A plug on a magnetically levitated pump must lock by hand within 120 degrees of turn and 5 N m, against 100 N of mating force, and must not shake loose, as the rotor would then drop; this ring does the locking. The receptacle has three pins, 120 degrees apart, which need a space 3 mm wide that reaches out to 49 mm diameter, and come to rest 10 mm behind the ring's front face. From that same face, the plug's shell has a 45.8 mm flange ending at 19.5 mm and a 42 mm neck behind it, a 42.4 x 45.6 mm wave spring needs 2 mm of space behind the flange, and a 50 mm nut starts at 24 mm; the cable should stay light, sliding faces are greased, the air is clean at 0 to 60 C, and 2,000 rings are made a year.

Pull-in and torque both follow from the ramps' lead. With 30 mm, a turn of 95 degrees draws the plug in by 30 x 95 / 360 = 7.9 mm, and 100 N asks for 100 x 30 / 2π = 0.48 N m before friction. On the 56 mm knurl that is about 17 N at the fingers.

Each ramp starts at a 6 mm pocket in the front face and ends in a 4 mm radial hole. The hole is wider than the 3 mm track, so the spring pulls the pin into it, and the ring cannot turn back until it is pushed against the spring. The holes go right through, so a seated pin can be seen.

The 46 mm bore runs on the shell's flange. A 2.5 mm lip with a 42.2 mm bore takes the spring's force, and a 51.5 mm recess clears the nut. Behind the tracks 1.5 mm of wall remains. The ring is turned from 6061-T6, with milled ramps and nickel plating, and weighs about 40 g; steel would weigh nearly three times as much.

The model, in FreeCAD:

```python
"""Coupling ring."""

import FreeCAD as App
import Part
from FreeCAD import Vector
from math import cos, pi, radians, sin

RUN = 0.2
PLAY = 0.1
EDGE = 0.5
RING_D, RING_L, KNURL_D, KNURL_Z = 52, 25, 56, 13.5
RING_BORE, LIP_Z, RING_RECESS = 46, 21.5, 51.5
BAYONET, ENTRY_ANGLE = dict(root=49, width=3, lead=30, end=10, hole=4, entry=6), 25
SHELL_THREAD = 42
NUT_Z = 24

ORIGIN, Z = Vector(0, 0, 0), Vector(0, 0, 1)


def polar(r, angle, z=0):
    return Vector(r * cos(radians(angle)), r * sin(radians(angle)), z)


def turned(points):
    """A solid of revolution about z from its (radius, z) corners."""
    corners = [Vector(r, 0, z) for r, z in points]
    return Part.Face(Part.makePolygon(corners + corners[:1])).revolve(ORIGIN, Z, 360)


def knurl(d, z0, z1):
    """A straight knurl of 1 mm pitch."""
    corners = [Vector(d / 2, 0, z0) + polar(0.3, 90 * k) for k in range(4)]
    groove = Part.Face(Part.makePolygon(corners + corners[:1])).extrude(Vector(0, 0, z1 - z0))
    count = round(pi * d)
    return [groove.rotated(ORIGIN, Z, 360 * k / count) for k in range(count)]


def bayonet(inside, root, width, lead, end, hole, entry):
    """Three right-hand ramps, each with a mouth, and at its end a hole that seats the receptacle's pin."""
    r0, r1 = root / 2 - (root - inside), root / 2
    corners = [Vector(r, 0, z) for r, z in ((r0, -width / 2), (r1, -width / 2), (r1, width / 2), (r0, width / 2))]
    profile = Part.makePolygon(corners + corners[:1])
    helix = Part.Wire(Part.makeHelix(lead, end + width, root / 2).Edges)
    ramp = helix.makePipeShell([profile], True, True)
    ramp.rotate(ORIGIN, Z, -360 * width / lead)
    ramp.translate(Vector(0, 0, -width))
    mouth = Part.makeCylinder(entry / 2, 2 * width, polar((root + PLAY - entry) / 2, ENTRY_ANGLE, -width))
    seat = Part.makeCylinder(hole / 2, root - (inside / 2 - 1), Vector(inside / 2 - 1, 0, end), Vector(1, 0, 0))
    seat.rotate(ORIGIN, Z, 360 * end / lead)
    track = ramp.fuse(mouth).fuse(seat).removeSplitter()
    return [track.rotated(ORIGIN, Z, 120 * k) for k in range(3)]


ring = turned([
    (RING_BORE / 2, 0),
    (RING_D / 2 - 1, 0),
    (RING_D / 2, 1),
    (RING_D / 2, KNURL_Z),
    (KNURL_D / 2 - EDGE, KNURL_Z),
    (KNURL_D / 2, KNURL_Z + EDGE),
    (KNURL_D / 2, RING_L - EDGE),
    (KNURL_D / 2 - EDGE, RING_L),
    (RING_RECESS / 2, RING_L),
    (RING_RECESS / 2, NUT_Z),
    ((SHELL_THREAD + RUN) / 2, NUT_Z),
    ((SHELL_THREAD + RUN) / 2, LIP_Z),
    (RING_BORE / 2, LIP_Z),
])
ring = ring.cut(knurl(KNURL_D, KNURL_Z, RING_L))
ring = ring.cut(bayonet(RING_BORE, **BAYONET))

result = ring.removeSplitter()
Part.show(result)
```
